Between a drone's rubber balls and its removable camera sits one carrier, and that is your piece. Datum: the camera's vertical axis, heights above the ground.

Below you, a coupling ring 46.4 across meets you at 225 and reaches down to 211. It takes three M2 screws at radius 20.3, at 35°, 155° and 275°. A contact block 21.4 across passes through the middle, and its 32 mm cap rests on you at 229.6.

The four balls' lower necks are at radius 76.5, height 196.2, at -38°, 47°, 133° and 218°. Their axes lean 30° outward toward the top. A neck buttons into an 8 mm hole, 3 mm deep, with lips 10.8 across on both faces.

The camera weighs up to 0.93 kg. At 3 g that is 27 N, shared by the four. Keep it light and weatherproof; 20,000 are needed yearly.

The necks sit about 30 mm lower than the hub, with the coupling ring in between. An arm that sloped straight from the cap's edge to its neck would run into that ring. So four arms leave the hub level, bend at a radius of 33 mm and then drop to their eyes.

Each arm is an oval, 7.4 mm wide and 4 mm high. With 27 / 4 = 6.8 N at 53 mm from the hub's edge it sees 0.36 N m, or about 31 MPa on 11.6 mm³. Die-cast A380 takes that easily and makes hub and arms in one shot. Its copper lets it pit outdoors when bare, so the casting is painted. A flat sheet would need bends and separate eyes.

The hub is a 2.5 mm disc with a raised boss that carries the contact block's cap. The screw heads lie on the disc beside it.

The eyes' rims are bevelled both ways, so the slanting rings leave a die whose parting follows the arms. Their holes are drilled in a jig.

The model, in CadQuery:

```python
"""Damped plate."""

from math import atan2, cos, hypot, radians, sin, tan
import cadquery as cq

DAMPER_R, DAMPER_Z, DAMPER_LEAN, DAMPER_HEADINGS = 81, 204, 30, (-38, 47)  # about the yaw axis; the balls lean outward and aim at the camera
DAMPER_H = 15
NECK_D = 8
RING_EYE_D = 15
EYE_T = 3
EYE_BEVEL = 40
DAMPER_LIP = 5.4
PLATE_WEB, SPIDER_ARM, SPIDER_KNEE = 2.5, (7.4, 4), (33, 30)  # the arms' oval section; radius to their knee, and of its bend
PLATE_Z = 225
RING_SCREW_R = 20.3
RING_SCREW_ANGLES = (35, 155, 275)
CAP_D = 32
CAP_Z = (4.6, 10.6)
BLOCK_D = 21.4


def slope(angle):
    return tan(radians(angle))


def turned(profile, plane="XZ"):
    """A profile (radius, place along the axis) revolved about the plane's y axis."""
    return cq.Workplane(plane).polyline(profile).close().revolve(360, (0, 0, 0), (0, 1, 0))


# The lower eye of a damper at heading 0: radius and height of its centre
lean = radians(DAMPER_LEAN)
drop = (DAMPER_H + EYE_T) / 2
eye_r, eye_z = DAMPER_R - drop * sin(lean), DAMPER_Z - drop * cos(lean)
EYE_PLANE = cq.Plane(origin=(eye_r, 0, eye_z), xDir=(0, 1, 0), normal=(cos(lean), 0, -sin(lean)))


def damper_eye():
    """The ring that takes a damper's neck. Its rim is bevelled both ways, so that it leaves the die aslant."""
    face = RING_EYE_D / 2 - EYE_T / 2 * slope(EYE_BEVEL)
    return turned([(0, -EYE_T / 2), (face, -EYE_T / 2), (RING_EYE_D / 2, 0), (face, EYE_T / 2), (0, EYE_T / 2)], EYE_PLANE)


def damper_seat():
    """The room for the damper's lips on both faces of an eye, and the hole between them."""
    lip, face = DAMPER_LIP + 0.4, EYE_T / 2
    wide = lip + 5 * slope(EYE_BEVEL + 10)
    return turned(
        [
            (0, -face - 5),
            (wide, -face - 5),
            (lip, -face),
            (NECK_D / 2, -face),
            (NECK_D / 2, face),
            (lip, face),
            (wide, face + 5),
            (0, face + 5),
        ],
        EYE_PLANE,
    )


def spider_arm():
    """One of the damped plate's four arms, from the hub outward."""
    (knee, bend), level = SPIDER_KNEE, PLATE_Z + PLATE_WEB
    root = CAP_D / 2 - 2
    length = hypot(eye_r - knee, eye_z - level)
    along = ((eye_r - knee) / length, (eye_z - level) / length)
    run = bend * tan(atan2(-along[1], along[0]) / 2)
    reach = length - NECK_D / 2 - 0.3
    path = (
        cq.Workplane("XZ")
        .moveTo(root, level)
        .lineTo(knee - run, level)
        .tangentArcPoint((knee + run * along[0], level + run * along[1]), relative=False)
        .lineTo(knee + reach * along[0], level + reach * along[1])
        .wire()
    )
    wide, high = SPIDER_ARM
    section = cq.Wire.assembleEdges(
        [
            cq.Edge.makeEllipse(
                wide / 2,
                high / 2,
                cq.Vector(root, 0, level),
                cq.Vector(1, 0, 0),
                cq.Vector(0, 1, 0),
                first,
                first + 180,
            )
            for first in (90, 270)
        ]
    )
    return cq.Workplane(obj=section).toPending().sweep(path, transition="transformed")


web, seat = PLATE_Z + PLATE_WEB, PLATE_Z + CAP_Z[0]
bore = (BLOCK_D + 0.2) / 2

result = turned(
    [
        (bore, PLATE_Z),
        (23.3, PLATE_Z),
        (23.5, web),
        (CAP_D / 2 + 0.4, web),
        (CAP_D / 2 + 0.2, seat),
        (bore - CAP_Z[0] * slope(0.6), seat),
    ]
)

arm = spider_arm().union(damper_eye()).cut(damper_seat())
for heading in (*DAMPER_HEADINGS, *[180 - h for h in reversed(DAMPER_HEADINGS)]):
    result = result.union(arm.rotate((0, 0, 0), (0, 0, 1), heading))

top = PLATE_Z + 6
screw = turned(
    [
        (0, PLATE_Z - 1),
        (1.2, PLATE_Z - 1),
        (1.2, web),
        (2.3, web),
        (2.3 + (top - web) * slope(5), top),
        (0, top),
    ]
).translate((RING_SCREW_R, 0, 0))
for angle in RING_SCREW_ANGLES:
    result = result.cut(screw.rotate((0, 0, 0), (0, 0, 1), angle))
```
